In a gauging robot, a roller drives a strut by friction alone. 1,800 rollers are needed a year.

Datum: the strut's centre plane; distances are along the roller's axis.
- The strut's hard steel track is 10 mm wide, centred, and lies 5 mm from the axis.
- Two bearings, 8 × 22 × 7 mm, lie from 6 to 13 mm on each side.
- A pulley with a 6 mm bore sits on one side, from 17 to 32 mm. Its M3 set screw is at 29 mm.
- The track presses on the roller with 486 N and slips at 145 N.
- Strut speed is up to 500 mm/s, in both directions.
- The rolling surface must stay round and smooth, since any error moves the strut.

Contact pressure chooses the steel. A 10 mm roller pressed with 486 N on a flat track 10 mm wide sees about 590 MPa, repeated at every turn. Bearing steel 100Cr6 at 60 HRC stands that, where soft steel would wear.

Roller and shaft are one piece, turned with stock, hardened, then ground, so that tread and bearing seats run true to each other. The tread is 12 mm wide, 1 mm more than the track on each side, and its ends are the shoulders for the bearings. The seats are 8.006 mm for a light press.

Beyond one bearing the shaft steps down to 5.97 mm for the pulley, with a 0.6 mm round at the step. At slip it carries 145 × 5 = 725 N·mm, or 17 MPa in torsion. A flat 0.5 mm deep over the last 6 mm takes the set screw.

The model, in OpenSCAD:

```openscad
// Drive roller.

$fn = 96;

ROLLER_D = 10;
ROLLER_W = 12;
ROLLER_SHAFT = 6;
ROLLER_BEARING = [8, 22, 7];
SEAT_DEEP = ROLLER_W / 2 + ROLLER_BEARING[2];
PULLEY_Z = 17;
PULLEY_W = 9;
PULLEY_HUB = 6;
LEAD_IN = 0.4;
eps = 0.01;

// journals 8 k5
SEAT_R = (ROLLER_BEARING[0] + 0.006) / 2;
SHAFT_R = (ROLLER_SHAFT - 0.03) / 2;
SHAFT_END = PULLEY_Z + PULLEY_W + PULLEY_HUB;
FLAT_DEEP = 0.5;
SEAT_FROM = ROLLER_W / 2;
SHAFT_FROM = SEAT_DEEP + 1;
FILLET_R = 0.6;

// Corners (radius, z), with a hollow fillet at the foot of the shaft.
DRIVE_ROLLER = [
    [0, -SEAT_DEEP],
    [SEAT_R - LEAD_IN, -SEAT_DEEP],
    [SEAT_R, LEAD_IN - SEAT_DEEP],
    [SEAT_R, -SEAT_FROM],
    [ROLLER_D / 2, -SEAT_FROM],
    [ROLLER_D / 2, SEAT_FROM],
    [SEAT_R, SEAT_FROM],
    [SEAT_R, SHAFT_FROM - LEAD_IN],
    for (i = [0:16])
        let (a = 270 - 90 * i / 16)
        [SHAFT_R + FILLET_R + FILLET_R * cos(a), SHAFT_FROM + FILLET_R + FILLET_R * sin(a)],
    [SHAFT_R, SHAFT_END - LEAD_IN],
    [SHAFT_R - LEAD_IN, SHAFT_END],
    [0, SHAFT_END]
];

// The flat that a pulley's set screw bears on.
module shaft_flat(radius) {
    translate([radius - FLAT_DEEP, -4, SHAFT_END - PULLEY_HUB])
        cube([2, 8, PULLEY_HUB + eps]);
}

difference() {
    rotate_extrude() polygon(DRIVE_ROLLER);
    shaft_flat(ROLLER_SHAFT / 2);
}
```
